A 16 mm air cylinder has a piston rod leaving through its front wall. This part guides the rod there and keeps the rod's O-ring in place.
- Rod: ground stainless steel, 5.96 mm, sliding back and forth by 4.6 mm, greased.
- Seat in the aluminium housing: 10 H7, 3.5 mm deep from the cylinder's floor to a shoulder. Beyond the shoulder lies the O-ring, in an 8.5 mm bore.
- The piston lands on the cylinder's floor around the seat, so nothing may stand above that floor.
- Air up to 8 bar reaches both faces. If it is trapped at the O-ring it can push the part toward the cylinder.
- There is no room for a retaining ring or screw.
- 1,000 are needed a year.

With no room for a retainer, the fit must do the holding. I make the outside 10.03 mm, js7, for the 10 H7 seat: a nominal 0.03 mm of interference. The worst push is trapped air on the ring face, 50 mm² × 0.8 MPa = 40 N.

Phosphor bronze runs well on a greased stainless rod. The 6.0 mm bore starts with 0.04 mm of play, because pressing in closes it a little. Seat and bore are turned in one chucking, so they are concentric, and the part is then faced to length.

At 3.4 mm it ends 0.1 mm below the cylinder's floor, clear of the piston. A 0.3 mm chamfer outside at the front starts the press fit. One in the bore at the rear leads the rod in.

CAD program (CadQuery, mm):

```python
"""Rod bush. z = 0 is its front end, on the seat's shoulder; z rises toward the cylinder."""

import cadquery as cq

EDGE = 0.3
BUSH_D = 10
BUSH_LENGTH = 3.4
PRESS = 0.03  # of the rod bush
ROD_D = 6

# Guides the rod and closes the rod seal's seat
bush = (
    cq.Workplane("XY")
    .circle((BUSH_D + PRESS) / 2)
    .circle(ROD_D / 2)
    .extrude(BUSH_LENGTH)
)
bush = bush.faces("<Z").edges(cq.selectors.RadiusNthSelector(-1)).chamfer(EDGE)
bush = bush.faces(">Z").edges(cq.selectors.RadiusNthSelector(0)).chamfer(EDGE)

result = bush
```
